The stage of a vacuum chamber rides on a hollow stem that a carriage moves up and down from below. A metal bellows round the stem keeps the vacuum in. This part ends the bellows, seals it to the stem and ties both to the carriage.

- Datum: the stem's shoulder, on the axis.
- Stem: 32 mm above the shoulder, 25 mm below it, threaded M25 × 1.5 from 14 to 22 mm down for a slotted nut. It must come out of the bellows.
- Bellows: 316L diaphragms 0.13 mm thick, welded at their edges, 59 mm outside, 39 mm inside, ending level with the shoulder. Vacuum inside, air outside.
- Carriage: flat top 14 mm below the datum, with a 42 mm hollow for the nut.
- Room: 43 mm from the axis, where clamp rings on the guide rods begin.
- Load: 190 N upward from the vacuum; up to 1100 N from the drive if the stage jams.
- Quantity: 20 a year.

Two joints meet here: one that is permanent, to the bellows, and one that must open, to the stem. I weld the bellows to the top face and seal the stem with an O-ring. 304L suits the weld, and the part is round, so it is turned from bar.

A diaphragm of 0.13 mm burns away before a solid disc of 14 mm melts, so the top face ends in a thin lip. The face outside 59 mm lies 2 mm lower, and the step between them is undercut by 1.5 mm. That leaves a lip 0.3 mm thick, to which the last diaphragm's outer edge is welded.

Inside the step the disc is 14 mm thick and fills the space between shoulder and carriage. The nut then clamps the stem's shoulder onto it.

The bore is 25.1 mm. Round its top is a recess of 30.2 mm, 1.5 mm deep, for a 25 × 2 mm O-ring, which is squeezed by 25%. The 32 mm shoulder covers the recess and bears on metal outside it. Seat and recess are cut in one chucking.

Four M4 screws on a 71 mm circle go down into the carriage, through the 12 mm left outside the step. Their 7 mm heads clear the bellows by 2.5 mm. If the stage jams, each carries 1100 / 4 = 275 N, or 275 / 8.8 = 31 MPa. The outside is 82 mm, 2 mm short of the clamp rings.

The model, in build123d:

```python
"""Bellows collar. Its underside lies on z = 0, and the stem's shoulder, the datum, on z = 14."""

from math import cos, radians, sin
from build123d import *

STEM_END_D = 25
COLLAR_D, COLLAR_T, COLLAR_PCD = 82, 14, 71
BELLOWS_D = 59
LIP_T, LIP_UNDERCUT, LIP_STEP = 0.3, 1.5, 2  # the weld lip, and its height over the screws' face
RIGHT = Vector(1, 0, 0)
BACK = Vector(0, 1, 0)
UP = Vector(0, 0, 1)
STANDING = (Align.CENTER, Align.CENTER, Align.MIN)
CUT = Mode.SUBTRACT
CLEAR = {3: 3.4, 4: 4.5, 5: 5.5, 6: 6.6, 8: 9, 10: 11, 12: 13}


def at(point, z=UP, x=None):
    """A place with its origin at point, its z along z and its x along x."""
    z = Vector(z).normalized()
    x = Vector(x) if x is not None else RIGHT if abs(z.X) < 0.9 else BACK
    return Location(Plane(point, x_dir=x - z * x.dot(z), z_dir=z))


def spot(place, x=0, y=0, z=0):
    return (place * Pos(x, y, z)).position


def way(place, along=UP):
    return spot(place, *along) - place.position


def polar(r, angle, z=0):
    return Vector(r * cos(radians(angle)), r * sin(radians(angle)), z)


def circle(d, count, z=0, start=0):
    return [polar(d / 2, start + 360 * k / count, z) for k in range(count)]


def bosses(d, length, points=((0, 0, 0),), along=UP, mode=Mode.ADD):
    with Locations(*[at(p, along) for p in points]):
        Cylinder(d / 2, length, align=STANDING, mode=mode)


def holes(d, depth, points=((0, 0, 0),), along=UP):
    bosses(d, depth, points, along, CUT)


def turned(*profile, place=Location(), mode=Mode.ADD):
    """Revolves a closed list of (diameter, z) about the z of place."""
    with BuildSketch(Plane(place * Plane.XZ.location)) as section:
        Polygon(*[(d / 2, z) for d, z in profile], align=None)
    revolve(section.sketch, Axis(place.position, way(place)), mode=mode)


with BuildPart() as collar:
    root = BELLOWS_D - 2 * LIP_UNDERCUT
    turned((STEM_END_D + 0.1, 0), (COLLAR_D, 0), (COLLAR_D, COLLAR_T - LIP_STEP), (root, COLLAR_T - LIP_STEP), (root, COLLAR_T - LIP_T),
           (BELLOWS_D, COLLAR_T - LIP_T), (BELLOWS_D, COLLAR_T),  # the last diaphragm's outer edge is welded to this lip
           (30.2, COLLAR_T), (30.2, COLLAR_T - 1.5), (STEM_END_D + 0.1, COLLAR_T - 1.5))
    holes(CLEAR[4], COLLAR_T, circle(COLLAR_PCD, 4, start=45))

result = collar.part
```
